A robot's shoulder has an end-stop lever, a 10 mm plate of S355 steel that swings about the shoulder axis between two polyurethane buffers. Each buffer's face is 45 mm long radially, centred 121.5 mm from the axis, and 28 mm wide along it, with an 11.5 mm hole for its screw in the middle. The plate covers only the first 9.5 mm of that width, so its head needs thickening. The head's two striking edges are radial, at ±14° from its middle. Beyond the lever's far face there are 19 mm to a fixed frame plate. In a runaway a buffer pushes back with up to 19 kN. The piece is fixed to the lever for good, inside a closed body. One per robot, 60 a year.

The pad continues the lever's striking edges, so it is a flat block with the same radial faces at ±14°. Both then meet the buffer square.

It reaches from 97 to 146 mm radius, 2 mm past the buffer at each end, so no corner at the ends cuts into the polyurethane. The pad's far edge bears 3.5 mm inside the buffer's width, where a sharp edge would cut in, so it has a 2 mm radius on both striking faces.

A thickness of 15 mm leaves 4 mm to the frame plate. Lever and pad together then cover 24.5 of the buffer's 28 mm, 22.5 of them flat. On the flat alone, less 104 mm² for the screw's hole, 19 kN spreads to 19000/(45 × 22.5 − 104) = 21 MPa. The pad's share is at most 15/24.5 of the force, 11.6 kN.

It is laser cut from S355, the lever's own steel, rounded along those two edges with a radius cutter, and welded on. Thickening only the head this way avoids milling the whole lever from 25 mm plate.

The model, in CadQuery:

```python
"""Lever pad."""

import math
import cadquery as cq

STOP_PAD_T = 15
STOP_HEAD_R = (97, 146)
STOP_HEAD_ANGLE = 14
STOP_PAD_ROUND = 2  # on the far edge of both striking faces, which bears inside the buffer's width


def sin(angle):
    return math.sin(math.radians(angle))


def cos(angle):
    return math.cos(math.radians(angle))


def polar(radius, angle):
    return radius * cos(angle), radius * sin(angle)


def stop_head():
    """The corners of the stop lever's head, whose two faces are radial."""
    (inside, outside), half = STOP_HEAD_R, STOP_HEAD_ANGLE
    return [polar(inside, -half), polar(outside, -half), polar(outside, half), polar(inside, half)]


pad = (
    cq.Workplane("XY")
    .polyline(stop_head())
    .close()
    .extrude(STOP_PAD_T)
    .faces(">Z")
    .edges("<Y or >Y")  # the striking faces' are the outermost
    .fillet(STOP_PAD_ROUND)
)

result = pad
```
